We need the terminal that brings current out behind a small solenoid valve, to a soldered driver lead. Heights are from the lower end of the valve's 6.2 mm shell, up positive.

The terminal stands parallel to the valve's axis, 1.72 mm behind it and 1.02 mm to one side. Its upper end sits in a 0.8 mm blind hole in the bobbin, from +2.4 to +3.5. Coil wire is soldered round it from +1.9 to +2.4. An insulating sleeve of 0.73 mm bore covers it from +0.2 to +1.9. Potting surrounds it down to 0, with a fillet to −1.0.

The inlet coupling begins at −4.2. Terminal and lead have 11 mm behind the axis, and no room beside the shell.

It carries 1 A for 0.4 ms, then 0.2 A. Leads will be supported, so allow 1 N at the tip. Indoors, 10 to 60 °C; 3,000 a year.

The current has to turn from the valve's axis to the space behind it, between the shell and the inlet coupling. A single bent wire does this without a joint. Brass C260 bends and solders well, and tin plating helps both solder joints.

The wire is 0.7 mm thick, so it slides through the 0.73 mm sleeve and into the bobbin's hole. 

The upright leg is 5.8 mm to the centreline of the outward run, which lies 2.3 mm below the shell. In height, that clears the shell by 1.95 mm and the coupling by 1.55 mm. The bend has a 1.2 mm centreline radius, 0.85 mm inside, more than the wire's thickness. It starts just below the potting fillet.

The tip reaches 9.4 mm behind the axis, leaving 1.6 mm for the lead's end. A push of 1 N there bends the leg with 1 × 7.7 / 0.0337 = 230 MPa, which is why the lead needs its support. The wire must be half-hard, which yields at about 360 MPa; soft C260 yields at 100 to 150 MPa and would stay bent.

The part in build123d (millimetres):

```python
"""Bent pin; the origin is the centre of its upper end, 3.5 above the shell's lower end, and +X points behind the valve."""

from build123d import *

SHELL_Z = 14.7
WASHER_T = 1.2
POTTING_DEPTH = 0.4
FOOT_H = 0.8
PIN_SUNK = 1.1
PIN_D = 0.7
PIN_DROP = 2.3
PIN_REACH = 7.7
PIN_BEND_R = 1.2
PIN_POINT = 0.2
WASHER_Z = SHELL_Z + POTTING_DEPTH
BOBBIN_Z = WASHER_Z + WASHER_T
PIN_TOP = BOBBIN_Z + FOOT_H + PIN_SUNK
PIN_LEG = PIN_TOP - SHELL_Z + PIN_DROP

with BuildPart() as pin:
    with BuildLine(Plane.XZ):
        FilletPolyline((0, 0), (0, -PIN_LEG), (PIN_REACH, -PIN_LEG), radius=PIN_BEND_R)
    with BuildSketch():
        Circle(PIN_D / 2)
    sweep()
    chamfer(pin.faces().sort_by(Axis.X)[-1].edges(), PIN_POINT)

result = pin.part
```
